This plate closes the rear of a welding robot's base and carries all that plugs in there. Positions are (y, z) in mm, from the base's centre line and the floor.
- Base: window ±92 by 30–142; foam seal out to ±98 by 24–148; M6 threads at y −100, 0, 100 and z 18, 154.
- Power connector: 34 × 81 body at (68, 86), M4 screws ±16, ±51.5 from there.
- M25 signal connector (26, 48); M10 drain valve (20, 82); M5 earth stud (40, 92).
- Seven button caps for 10 mm holes: z 120, y −80 to 28, pitch 18. Their guard's M4 screws: (−71, 132), (19, 108).
- Press-in standoffs for 4.2 mm holes: y −83.5, 31.5 at z 106.5, 133.5; y −83.5, 1.5 at z 39.5, 94.5.
- IP67, weld spatter; 1,500 a year.

Nearly everything here is a hole in a flat face, so I laser-cut the plate from DC01 sheet. A change of connector then costs a new cutting file and no tool. Steel stands up to spatter and gives the earth stud a sound seat.

The sheet is 4 mm thick. That gives the M4 screws of the power connector and button guard nearly six turns of thread at 0.7 pitch, so they need no nuts inside. It also keeps the plate stiff between fixing screws up to 136 mm apart, where it has to squeeze the foam.

The outline is 228 × 152 mm with 8 mm corners. It covers the seal and leaves a metal rim outside it. The six 6.6 mm fixing holes lie in that rim, so none of them needs a seal of its own. The six M4 threads run through the plate inside the seal, so their screws go in with thread locker, which also seals them. The power connector gets a 35 × 82 mm opening, half a millimetre clear on each side. Edges are tumbled, because bare hands and cables pass them in service. The plate is then powder-coated, but stays bare where it meets the base, which it earths, and under the cable lug on the earth stud.

The part in CadQuery (millimetres):

```python
"""Connector plate."""

import cadquery as cq

CLEARANCE = {3: 3.4, 4: 4.5, 5: 5.5, 6: 6.6, 8: 9, 10: 11, 12: 13.5}

BOX_REAR = -380
PANEL_SHEET, PANEL_HALF, PANEL_LOW, PANEL_HIGH = 4, 114, 10, 162
PANEL_IN = BOX_REAR
POWER_INLET, SIGNAL_INLET = (68, 86), (26, 48)
BUTTON_ROW = (-26, 120)
BUTTON_PITCH = 18
BUTTONS = [(BUTTON_ROW[0] + BUTTON_PITCH * k, BUTTON_ROW[1]) for k in range(-3, 4)]
GUARD_SCREWS = [(BUTTON_ROW[0] + y, BUTTON_ROW[1] + z) for y, z in ((-2.5 * BUTTON_PITCH, 12), (2.5 * BUTTON_PITCH, -12))]
DRAIN_VALVE = (20, 82)
PANEL_SCREWS = [(y, z) for y in (-100, 0, 100) for z in (18, 154)]
BRAKE_BOARD, BRAKE_BOARD_AT = (124, 36), BUTTON_ROW
MEASUREMENT_BOARD, MEASUREMENT_BOARD_AT = (94, 64), (-41, 67)
BUTTON_HOLE, SIGNAL_HOLE = 10, 25
EARTH_STUD = (40, 92)


def board_holes(size, centre):
    return [(centre[0] + i * (size[0] / 2 - 4.5), centre[1] + j * (size[1] / 2 - 4.5)) for i in (-1, 1) for j in (-1, 1)]


INLET_SCREWS = [(POWER_INLET[0] + y, POWER_INLET[1] + z) for y in (-16, 16) for z in (-51.5, 51.5)]  # size 16B housing
BOARD_SCREWS = [*board_holes(BRAKE_BOARD, BRAKE_BOARD_AT), *board_holes(MEASUREMENT_BOARD, MEASUREMENT_BOARD_AT)]

inlet_window = (
    cq.Workplane("YZ", origin=(PANEL_IN, 0, 0))
    .moveTo(*POWER_INLET)
    .rect(35, 82)
    .extrude(-PANEL_SHEET)
    .edges("|X")
    .fillet(3)
)

plate = (
    cq.Workplane("YZ", origin=(PANEL_IN, 0, 0))
    .moveTo(0, (PANEL_LOW + PANEL_HIGH) / 2)
    .rect(2 * PANEL_HALF, PANEL_HIGH - PANEL_LOW)
    .extrude(-PANEL_SHEET)
    .edges("|X")
    .fillet(8)
    .cut(inlet_window)
    .pushPoints([SIGNAL_INLET])
    .hole(SIGNAL_HOLE + 0.4)
    .pushPoints(BUTTONS)
    .hole(BUTTON_HOLE)
    .pushPoints(BOARD_SCREWS)
    .hole(4.2)
    .pushPoints([EARTH_STUD])
    .hole(5)
    .pushPoints([DRAIN_VALVE])
    .hole(10.4)
    .pushPoints(PANEL_SCREWS)
    .hole(CLEARANCE[6])
    .pushPoints(INLET_SCREWS + GUARD_SCREWS)
    .hole(4)
)

result = plate
```
